Each arm of a quadcopter is a square aluminium tube, 10.3 mm inside with a 1.2 mm wall, clamped between two flat plates by M3 screws that cross it 6 mm and 67 mm from its inner end. This part fills the tube there, so that tightening the screws doesn't crush it, and it must also bear about 380 N at a screw in a hard landing. The tube's inside varies a little from lot to lot, and 800 pieces are needed a year.

Without a filling, the screws would bow the 1.2 mm walls inward and never stay tight. The filling has to fit closely in a tube whose size wanders, so I want a material that is quickly brought to size. Beech strip can be planed to suit each lot, then sawn and drilled, and it weighs little.

The section is 10.1 mm square, which leaves 0.1 mm a side in a 10.3 mm tube: it pushes in by hand, and the walls meet it almost at once. Spread over a 10 mm square of wood around the screw, 380 N is about 4 MPa, which beech bears across the grain.

The length is 73 mm, the 61 mm between the screws and 6 mm beyond each, so the piece ends flush with the tube. Two 3.2 mm holes pass the screws. Either end can go in first and either hole face can be up, but the section is square: a quarter turn about its length would put the holes against the tube's side walls, so they are lined up with the tube's holes before the piece is pushed in.

The part in build123d (millimetres):

```python
"""Root insert. The origin is its middle, 36.5 mm from the tube's inner end; x runs along the tube and the screws along z."""

from build123d import *

CLEAR_M3 = 3.2
BOLT_PITCH, ARM_TAIL = 61, 6
INSERT = 10.1                       # hardwood inserts, planed to each lot of tube, keep the screws from crushing it
ROOT_INSERT = (BOLT_PITCH + 2 * ARM_TAIL, [(side * BOLT_PITCH / 2, CLEAR_M3) for side in (-1, 1)])


def wooden_insert(length, holes):
    with BuildPart() as insert:
        Box(length, INSERT, INSERT)
        for x, d in holes:
            with Locations((x, 0, INSERT / 2)):
                Hole(d / 2)
    return insert.part


result = wooden_insert(*ROOT_INSERT)
```
